Design the block that carries a belt pulley at either end of a 45 mm wide axis. Datum: the end plate's face, the underside and the centre plane.
- Pulley axis crosswise, 23.5 mm from the plate, 22.5 high. Pulley 20 long, 28 over its flanges; it enters from the plate's side, before its shaft.
- Belt back at radius 13.1, teeth 2.06 high; it must not jump.
- Two bearings 10 x 22 x 6, inner faces ±12.8 from the centre plane, kept by a 1.2 mm wave washer and a DIN 472 circlip. Belt pull 600 N.
- One side takes a motor mount: spigot 19.96 x 3, four M4 at 32 x 14 about the axis.
- Four M4 screws on a 36 mm square run through into plate and beam; two 3 mm dowels at ±10, height 3.5.
- A bumper needs a notch 26 wide, from height 38.5 up, 3.5 deep.
- Section 45 x 45; length up to 56 from the plate. 1,000 a year.

Bearing alignment decides the layout. Both 22 mm seats are one bore, cut from the far side down to a 3.7 mm shoulder, so nothing can put them out of line. The shoulder's 20 mm hole also centres the motor mount. Each bearing carries 300 N, only 2.3 MPa on its seat.

At 1,000 a year I mill it from 6061-T6 bar, 56 mm long, rather than pay for a casting die. The pulley's pocket is 22 mm wide and open toward the plate. It ends in a half round of 14.5 mm radius, 1.4 mm outside the belt's back. That is less than a tooth, so the belt can't jump, and a new belt is led round. Four 4 mm corner holes let the pulley's flanges past the pocket's rounded corners.

The outer corners are cut back for 19 mm, so the long screws seat 37 mm from the plate with their heads inside the outline. Five shallow flutes run along the top.

CAD program (FreeCAD, mm):

```python
"""Pulley housing. X counts from the beam's end, 9 mm before the plate's face on which the block sits; Y from the centre plane, Z from the underside."""

import math
import FreeCAD as App
import Part
from FreeCAD import Vector

THREAD = {2.5: (0.45, 2.05, 2.7), 3: (0.5, 2.5, 3.4), 4: (0.7, 3.3, 4.5), 5: (0.8, 4.2, 5.5)}
DRILL_POINT = 140
LEAD_IN = 0.3
SIZE = 45
AXIS_Z = SIZE / 2
CORNER = 18  # corner screws, from the block's middle both ways
PORT_HOLE = 4.8  # coarse clearance for M4: it takes up the extrusion's scatter
CORNER_HOLES = [(y, AXIS_Z + z) for y in (-CORNER, CORNER) for z in (-CORNER, CORNER)]
RIM_D = 28
BLOCK_L, BLOCK_CHAMFER = 65, 2
PULLEY_X = BLOCK_L / 2
PLATE_T = 9
RELIEF_X, RELIEF_Y, RELIEF_Z, RELIEF_R = 46, 13, 11.5, 4.5
FLUTES, FLUTE_PITCH, FLUTE_W, FLUTE_DEPTH = 5, 4, 2, 0.8
GUIDE_R, POCKET_W, POCKET_R = RIM_D / 2 + 0.5, 22, 3.5
RIM_WAY_D, RIM_WAYS = 4, [(y, AXIS_Z + z) for y in (-9.5, 9.5) for z in (-13, 13)]  # corner holes that let the pulley's flanges in
NOTCH_R = 1.6
DOWELS = [(-10, 3.5), (10, 3.5)]
DOWEL_SLIP, DOWEL_DEPTH = 3.05, 6
BEARING_D = 22
BEARING_W = 6
CLIP_T, CLIP_GROOVE, CLIP_SLOT, CLIP_EDGE = 1, 23, 1.1, 1.5  # DIN 472 22 x 1
WAVE_H = 1.2
SHOULDER_D = 20  # in the cheek on the motor's side; it also centres the motor mount
CLIP_Y = SIZE / 2 - CLIP_EDGE - CLIP_T
BEARING_Y = CLIP_Y - WAVE_H - BEARING_W
MOUNT_THREAD = 13
BUMPER_W = 26
BUMPER_IN = 12.5
BUMPER_Z = 38.5
MOUNT_HOLES = [(x, y) for x in (-16, 16) for y in (-7, 7)]
X, Y = Vector(1, 0, 0), Vector(0, 1, 0)


def point_length(d):
    return d / 2 / math.tan(math.radians(DRILL_POINT / 2))


def drilled(d, depth, mouth, way):
    """A blind hole from its mouth along way, with the drill's point."""
    hole = Part.makeCylinder(d / 2, depth, mouth, way)
    return hole.fuse(Part.makeCone(d / 2, 0, point_length(d), mouth + way * depth, way))


def drill_depth(m, thread):
    """Full diameter under a blind thread: two pitches of room for the tap."""
    return thread + 2 * THREAD[m][0]


def tapped(m, thread, mouth, way):
    """A blind tapped hole from its mouth along way."""
    hole = drilled(THREAD[m][1], drill_depth(m, thread), mouth, way)
    return hole.fuse(Part.makeCylinder(m / 2, thread, mouth, way))


def lead_in(d, mouth, way, size=LEAD_IN):
    """The chamfer at the mouth of a bore that runs along way."""
    return Part.makeCone(d / 2 + size, d / 2, size, mouth, way)


def block_section():
    """The square that end plate and pulley housing share."""
    half = SIZE / 2
    points = [
        (-half, 0),
        (half, 0),
        (half, SIZE - BLOCK_CHAMFER),
        (half - BLOCK_CHAMFER, SIZE),
        (-half + BLOCK_CHAMFER, SIZE),
        (-half, SIZE - BLOCK_CHAMFER),
    ]
    return Part.Face(Part.makePolygon([Vector(PLATE_T, y, z) for y, z in points + points[:1]]))


def rounded_bar(x, length, y, z, width, height, radius):
    """A bar along X from x, centred on (y, z), with its long edges rounded."""
    bar = Part.makeBox(length, width, height, Vector(x, y - width / 2, z - height / 2))
    return bar.makeFillet(radius, [e for e in bar.Edges if e.BoundBox.XLength > length / 2])


housing = block_section().extrude(X * (BLOCK_L - PLATE_T))

# corner reliefs for the screw heads
housing = housing.cut([
    rounded_bar(RELIEF_X, BLOCK_L, sy * (RELIEF_Y + SIZE / 2), AXIS_Z + sz * (RELIEF_Z + SIZE / 2), SIZE, SIZE, RELIEF_R)
    for sy in (-1, 1) for sz in (-1, 1)
])

# flutes along the top
housing = housing.cut([
    Part.makeBox(BLOCK_L, FLUTE_W, FLUTE_DEPTH,
                 Vector(0, (i - (FLUTES - 1) / 2) * FLUTE_PITCH - FLUTE_W / 2, SIZE - FLUTE_DEPTH))
    for i in range(FLUTES)
])
housing = housing.cut(rounded_bar(0, BUMPER_IN, 0, SIZE, BUMPER_W, 2 * (SIZE - BUMPER_Z), NOTCH_R))

# room for the pulley, and the half round behind it
housing = housing.cut(rounded_bar(0, PULLEY_X, 0, AXIS_Z, POCKET_W, 2 * GUIDE_R, POCKET_R))
for y, z in RIM_WAYS:
    mouth = Vector(PLATE_T, y, z)
    way_in = drilled(RIM_WAY_D, PULLEY_X - PLATE_T, mouth, X)
    if z > AXIS_Z:
        way_in = way_in.rotated(mouth, X, 180)  # keeps the seam on the pocket's side
    housing = housing.cut(way_in)
guide = Part.makeCylinder(GUIDE_R, POCKET_W, Vector(PULLEY_X, -POCKET_W / 2, AXIS_Z), Y)
guide = guide.rotated(Vector(PULLEY_X, 0, AXIS_Z), Y, -90)  # seam towards the open pocket
housing = housing.cut(guide)

housing = housing.cut([
    Part.makeCylinder(PORT_HOLE / 2, RELIEF_X, Vector(PLATE_T, y, z), X) for y, z in CORNER_HOLES
])
for y, z in DOWELS:
    mouth = Vector(PLATE_T, y, z)
    housing = housing.cut(drilled(DOWEL_SLIP, DOWEL_DEPTH, mouth, X))
    housing = housing.cut(lead_in(DOWEL_SLIP, mouth, X))

# one bore H7 for both bearings, from the circlip's groove in the far cheek down to a shoulder
far = Vector(PULLEY_X, SIZE / 2, AXIS_Z)
housing = housing.cut(Part.makeCylinder(BEARING_D / 2, SIZE / 2 + BEARING_Y + BEARING_W, far, -Y))
for depth in (0, (SIZE + POCKET_W) / 2):
    housing = housing.cut(lead_in(BEARING_D, far - Y * depth, -Y))
housing = housing.cut(Part.makeCylinder(CLIP_GROOVE / 2, CLIP_SLOT, far - Y * CLIP_EDGE, -Y))

# pilot and threads for the motor mount; on the idler they face away
near = Vector(PULLEY_X, -SIZE / 2, AXIS_Z)
housing = housing.cut(Part.makeCylinder(SHOULDER_D / 2, SIZE / 2, near, Y))
housing = housing.cut(lead_in(SHOULDER_D, near, Y))
for x, z in MOUNT_HOLES:
    housing = housing.cut(tapped(4, MOUNT_THREAD, near + Vector(x, 0, z), Y))

result = housing.removeSplitter()
Part.show(result)
```
